- Carries a laser head on an engraver's carriage and lets the user set its height.
- Datum: the carriage's front face, y = 0, forward positive; centre plane x = 0; top of that face z = 0.
- Carriage: 3 mm flange, M3 clearance holes at x = ±11, z = -27 and x = ±6, z = -3.5.
- Head: back at y = 11. Its dovetail, 72 mm long, reaches y = 5.7; 13 mm wide at the neck, 17 at the tail, with upright sides 3.3 mm high.
- A 5.5 mm screw head, 3 mm high, stands on the tail 49.5 mm above its lower end. It must stop at z = -90.5 and -31.5.
- An M3 thumb screw from the right locks any height.
- Home switch: needs a 3 mm pin to x = -20 at y = 3.5, z = -4.5.
- Cable clip: M3 on top.
- Work passes below z = -106. A wall comes to y = -4.5.
- Head up to 0.4 kg. 4,000 a year.

The groove has one profile over its whole length, so I take an extruded section, 28 mm wide and 10.85 mm deep, with the dovetail in it and 0.15 mm of play. It is cut 96 mm long. Even at the lowest setting 28 mm of the tail stays engaged.

A slot 5.9 mm wide through the back web lets the stop screw's head travel, and its ends give the 59 mm of height. The web is 5.55 mm thick, so the 3 mm head stays inside it.

The thumb screw must meet the tail at both ends of travel. Only z = -81 to -68 is always covered, so it goes at z = -77 and bears on the upright side.

The lower carriage screws sit outside the groove in blind threads; the upper pair goes through the web. A 3.05 mm hole, 4 mm deep, takes the home pin. The clip's thread runs down into the web from the top. The piece is anodised black, against stray light.

CAD program (build123d, mm):

```python
"""Holder. The laser's beam is at x = y = 0; y runs to the rear and z up.
The brief's datum, the top of the carriage's front face, lies at y = 40, z = 220, and the brief counts y forward from there."""

from build123d import *

FOCUS_DOWN, FOCUS_UP = 36, 23  # how far the head goes down and up from where its stop screw lies at FOCUS_STOP_Z
BRIDGE_BEHIND = 60  # from the beam to the middle of the X rods
END_L = 41
SWITCH_T = 6
X_SWITCH_Z = 215.5
FLAG_HOLE = (3.05, 4)
CARRIAGE_FRONT = 20
CARRIAGE_HIGH = 220
HOLDER_SCREWS = [(s * x, z) for x, z in ((11, 193), (6, 216.5)) for s in (-1, 1)]
LEAD_SCREW_Y = 37.2
SINK_BACK_HALF = 14
SINK_BACK = 29
DOVETAIL_NECK, DOVETAIL_HALF, DOVETAIL_END, DOVETAIL_PLAY = 6.5, 8.5, 34.3, 0.15
HOLDER_LOW, HOLDER_BACK = 124, BRIDGE_BEHIND - CARRIAGE_FRONT
FOCUS_STOP_Z, FOCUS_STOP_D = 165.5, 5.5  # the head of an M3 cap screw
HAND_SCREW_Y = 32.5
HAND_SCREW_Z = 143
X, Y, Z = Vector(1, 0, 0), Vector(0, 1, 0), Vector(0, 0, 1)


def facing(point, way, across=None):
    """A place at point whose z points along way."""
    return Plane(point, across or (Y if abs(way.X) > 0.5 else X), way).location


def rear_plane(y):
    """A sketch plane at y, with x and z as its axes; it faces the front."""
    return Plane.XZ.offset(-y)


def turned(points):
    """Revolves a half section of (radius, z) points about z."""
    with BuildSketch(Plane.XZ) as section:
        Polygon(*points, align=None)
    return revolve(section.sketch, Axis.Z, mode=Mode.PRIVATE)


THREAD_PITCH = {1.6: 0.35, 2: 0.4, 2.5: 0.45, 3: 0.5, 4: 0.7, 5: 0.8, 9: 0.5, 12: 1}


def drill_depth(d, depth):
    """How deep the tap drill goes for a thread of that depth."""
    return round(depth + 3 * THREAD_PITCH[d], 1)


def tapped_hole(d, depth):
    """A blind thread that goes down from z = 0, with its tap drill's hole and point."""
    core, deep = (d - THREAD_PITCH[d]) / 2, drill_depth(d, depth)
    return turned([(0, 0), (d / 2, 0), (d / 2, -depth), (core, -depth), (core, -deep), (0, -deep - 0.6 * core)])


def drilled_hole(d, depth):
    """A blind hole that goes down from z = 0 and ends in the drill's point."""
    return turned([(0, 0), (d / 2, 0), (d / 2, -depth), (0, -depth - 0.3 * d)])


HOLDER_TAP = 6
LEAD_TAP = 10.5
FLAG_Y = BRIDGE_BEHIND - END_L / 2 - SWITCH_T / 2


def dovetail(play=0.0):
    """The slide on the heat sink's back; the hand screw bears on its upright land."""
    flank = DOVETAIL_HALF - DOVETAIL_NECK
    half = [(DOVETAIL_NECK + play, SINK_BACK - 1), (DOVETAIL_NECK + play, SINK_BACK + 0.5 - play / 2), (DOVETAIL_HALF + play, SINK_BACK + 0.5 + flank * 0.75 - play / 2), (DOVETAIL_HALF + play, DOVETAIL_END + play)]
    with BuildSketch() as tail:
        Polygon(*half, *[(-x, y) for x, y in half[::-1]], align=None)
    return tail.sketch


def holder_section():
    with BuildSketch() as section:
        with Locations((0, HOLDER_BACK)):
            RectangleRounded(2 * SINK_BACK_HALF, HOLDER_BACK - SINK_BACK - DOVETAIL_PLAY, 0.6, align=(Align.CENTER, Align.MAX))
        add(dovetail(DOVETAIL_PLAY), mode=Mode.SUBTRACT)
    return section.sketch


FOCUS_SLOT = (FOCUS_STOP_Z - FOCUS_DOWN + 0.2, FOCUS_STOP_Z + FOCUS_UP - 0.2)  # centres of its ends

with BuildPart() as holder:
    extrude(Plane.XY.offset(HOLDER_LOW) * holder_section(), amount=CARRIAGE_HIGH - HOLDER_LOW, dir=Z)
    with BuildSketch(rear_plane(HOLDER_BACK)):  # its ends stop the focus slide
        with Locations((0, sum(FOCUS_SLOT) / 2)):
            SlotCenterToCenter(FOCUS_SLOT[1] - FOCUS_SLOT[0], FOCUS_STOP_D + 0.4, rotation=90)
    extrude(amount=HOLDER_BACK - DOVETAIL_END, mode=Mode.SUBTRACT)
    with Locations(*[facing((x, HOLDER_BACK, z), Y) for x, z in HOLDER_SCREWS[:2]]):
        add(tapped_hole(3, HOLDER_TAP), mode=Mode.SUBTRACT)
    with Locations(*[facing((x, HOLDER_BACK, z), Y) for x, z in HOLDER_SCREWS[2:]]):  # through
        Hole(1.5, HOLDER_BACK - DOVETAIL_END)
    with Locations((0, LEAD_SCREW_Y, CARRIAGE_HIGH)):  # for the lead's clip
        add(tapped_hole(3, LEAD_TAP), mode=Mode.SUBTRACT)
    with Locations(facing((-SINK_BACK_HALF, FLAG_Y, X_SWITCH_Z), -X)):
        add(drilled_hole(*FLAG_HOLE), mode=Mode.SUBTRACT)
    with Locations(facing((SINK_BACK_HALF, HAND_SCREW_Y, HAND_SCREW_Z), X)):
        Hole(1.5, SINK_BACK_HALF - DOVETAIL_NECK)

result = holder.part
```
